A drone's camera unit hangs from this plate, which rests on rubber mounts to keep rotor vibration out of the picture.

Datum: the pan axis.
- Below: the pan motor, 46 mm across, four M3 on a 28 circle at 45° to the drone's axes.
- Four rubber mounts, 10 mm across with M3 threads, stand under the plate at radius 32, on the drone's axes. They stand on a frame with a square opening of 55 mm, corners rounded by 4, through which the motor hangs.
- A slip ring with a body of 12.5 and a collar of 16 drops in from above, on the axis.
- Hanging mass 0.95 kg; a hard landing makes it 28 N.
- If all the rubber tears, the camera must not fall.
- Above the mounts, 13 mm are free.
- 30 a year.

Torn rubber decides the outline. The plate is a cross, 78 mm from tip to tip, on a 46 mm disc. Across the opening's diagonal, arms with ends of 7 mm radius could pass only up to about 72 mm, so the plate catches at any angle.

The rubber under the plate stays in compression in normal use.

The arms are 14 mm wide and 3 thick. A quarter of 28 N, 9 mm from the motor's edge, gives 63 N mm over 21 mm³, or 3 MPa. Phenolic laminate carries that easily; it is light, and routed from sheet without a tool. Fillets of 4 mm join arms and disc.

The middle hole is 12.7 mm, so the slip ring drops in with 0.2 of play and hangs by its collar. All screw holes are 3.4.

The model, in build123d:

```python
"""Gimbal plate. Lies on the dampers, and is too wide to pass the carrier if they tear."""

from build123d import *

M3_CLEAR = 3.4
GIMBAL_MOTOR_D = 46
GIMBAL_PCD = 28
SLIP_RING = (12.5, 26)
SLIP_PLAY = 0.2
DAMPER_D = 10
DAMPER_R = 32
GIMBAL_PLATE_T = 3


def polar(radius, angle):
    return Vector(radius, 0).rotate(Axis.Z, angle)


def circle_of(pcd, start=45):
    return [polar(pcd / 2, start + 90 * k) for k in range(4)]


with BuildPart() as plate:
    with BuildSketch() as outline:
        Circle(GIMBAL_MOTOR_D / 2)
        for angle in (0, 90):
            SlotCenterToCenter(2 * DAMPER_R, DAMPER_D + 4, rotation=angle)
        fillet(outline.vertices().filter_by(lambda v: abs(Vector(v).length - GIMBAL_MOTOR_D / 2) < 0.01), 4)
        Circle((SLIP_RING[0] + SLIP_PLAY) / 2, mode=Mode.SUBTRACT)
        with Locations(*circle_of(GIMBAL_PCD), *circle_of(2 * DAMPER_R, 0)):
            Circle(M3_CLEAR / 2, mode=Mode.SUBTRACT)
    extrude(amount=GIMBAL_PLATE_T)

result = plate.part
```
